A 1.1 kg suction blower stands upright in a plastic box and must touch nothing hard, or its whine reaches the whole machine. One of these parts goes under its 80 mm foot, inside a round seat of 81 mm with a wall 15 mm high, and one on top, between its inlet face and a steel plate. Both gaps are 6 mm high. The upper one also seals: the inlet eye is 40 mm across and the plate's hole 44 mm, with 24 kPa of suction inside and exhaust air outside, and the inlet face is flat out to 90 mm. The air is filtered and warm. Since two are used per machine, 4,000 are needed a year.

Both gaps are equal, so one part serves top and bottom. Foam both damps and seals, and an 8 mm sheet squeezed into 6 mm is compressed by a quarter, which takes up the tolerances of the box and the plate.

The outside is 80 mm, to drop into the round seat. The hole is 50 mm, so the foam stays 3 mm clear of the plate's hole and cannot be drawn into the air. That leaves a sealing band 15 mm wide.

Sideways, flat rings cannot keep the blower off hard plastic while the seat's wall is 15 mm high. It reaches 9 mm up the foot with less than 1 mm of air all round, and a flat ring does not centre the foot. The box's designer is therefore asked to lower that wall from 15 mm to 4 mm: it then still locates the ring, but ends 2 mm below the foot. The ring fits the lower wall unchanged. The blower is set down within 2 mm of the centre, so that its eye stays inside the plate's hole, and its foot is bonded to the lower ring so that it cannot creep.

Suction helps the seal. Over the 50 mm opening, 24 kPa lifts the blower with 47 N against its weight of 11 N, and so presses it onto the upper ring.

A flat ring needs only a steel-rule die. It is bonded to the box or the plate, which keeps it in place while the blower is lowered in. How the foam settles with heat and time is to be tested.

CAD program (CadQuery, mm):

```python
"""Blower ring."""

import cadquery as cq

outer = 80
inner = 50
t = 8

result = cq.Workplane("XY").circle(outer / 2).circle(inner / 2).extrude(t)
```
